When a robot joint loses power, a pin drops into the path of this part and stops the motor. The part slips on the motor shaft under friction, so that the gear is spared the shock.
- Shaft: Ø20, up to 3,030 rpm; the part must be free to turn on it.
- Friction washers, 20.1 to 29 mm in diameter, press on both sides with 480 N.
- Datum: the lower washer's upper face. The pin is Ø4, parallel to the shaft, 29 mm from its axis. Its tip stands 3 mm above the datum when pulled in, and at the datum when dropped.
- The motor must be caught within 60° of turn.
- Slip torque at the shaft: up to 2.3 N m.
- The pin strikes it at every power cut.
- 9,000 a year.

Catching within 60° means six arms. They reach to a radius of 31 mm, the far edge of the pin, and leave 25 mm between them for a 4 mm pin to drop into.

At 2 mm thick, the star clears the raised pin by 1 mm and meets the dropped one over nearly its full thickness. The pin's force is 2.3 N m / 0.029 m = 79 N. On a 5 mm wide arm that gives 79 × 13.5 / (2 × 5² / 6) = 128 MPa at the root, where 2 mm fillets ease the corner. Hardened C45 bears that, and its edges resist the pin.

An arm does not bear the blow at full speed. The star's own inertia, 5 × 10⁻⁶ kg m², brings 0.25 J at 3,030 rpm. An arm of 13.5 × 5 × 2 = 135 mm³ takes only 1,200² × 135 / (18 × 210,000) = 51 N mm, or 0.05 J, before it bends for good at about 1,200 MPa. The star therefore counts on the drive board, which as it stands cuts the transistors' gates and the pin's coil as soon as the supply falls under 42 V. Before the star is made, the board must be changed, and this is asked of its designer: under 42 V, it first brakes the motor by shorting its windings, with no more than the star's 2.3 N m, so that the gear is spared here too, and holds the pin up until the shaft is below 800 rpm, where the blow is 0.02 J. With the supply gone, a capacitor behind a diode must feed the gates, the coil (1.5 W), and the processor and encoder that read the speed (0.8 W) for that time, and no longer, so that the pin drops even if the shorting fails. If the shaft does not slow, the processor drops the pin at once. The motor turns on meanwhile; from the pin's drop, an arm still meets it within 60°. A star that is struck at a higher speed must be replaced.

The middle is a Ø31 ring that reaches 1 mm past the washers' rims, with a 20.2 mm bore so that it turns freely on the shaft. The flat outline is blanked in one stroke and then hardened.

The part in FreeCAD (millimetres):

```python
"""Large brake star."""

import math
import FreeCAD as App
import Part
from FreeCAD import Vector


class Large:
    """The module of base, shoulder and elbow."""

    tail_d = 20
    star_r = 31


STAR_T = 2
s = Large

hub_r = s.tail_d / 2 + 5.5
arm_r = 5 / 2
fillet_r = 2


def flip(p):
    """The point on the other side of the arm's axis."""
    return Vector(p.x, -p.y, p.z)


# One arm along +x, with the fillets at its root
reach = hub_r + fillet_r
offset = arm_r + fillet_r
centre = Vector(math.sqrt(reach**2 - offset**2), offset, 0)
to_hub = centre * (-1 / reach)
on_hub = centre + to_hub * fillet_r
on_arm = Vector(centre.x, arm_r, 0)
middle = centre + (to_hub + Vector(0, -1, 0)).normalize() * fillet_r
tip = Vector(s.star_r - arm_r, arm_r, 0)

# The hub's arc runs on to the next arm, 60 degrees further
hub_middle = Vector(hub_r * math.cos(math.radians(30)), hub_r * math.sin(math.radians(30)), 0)
next_on_hub = App.Rotation(Vector(0, 0, 1), 60).multVec(flip(on_hub))

arm = [
    Part.Arc(flip(on_hub), flip(middle), flip(on_arm)).toShape(),
    Part.LineSegment(flip(on_arm), flip(tip)).toShape(),
    Part.Arc(flip(tip), Vector(s.star_r, 0, 0), tip).toShape(),
    Part.LineSegment(tip, on_arm).toShape(),
    Part.Arc(on_arm, middle, on_hub).toShape(),
    Part.Arc(on_hub, hub_middle, next_on_hub).toShape(),
]

edges = []
for angle in range(30, 390, 60):
    edges += [e.rotated(Vector(0, 0, 0), Vector(0, 0, 1), angle) for e in arm]
outline = Part.Face(Part.Wire(edges))

star = outline.extrude(Vector(0, 0, STAR_T))
star = star.cut(Part.makeCylinder(s.tail_d / 2 + 0.1, STAR_T + 2, Vector(0, 0, -1)))

result = star
Part.show(result)
```
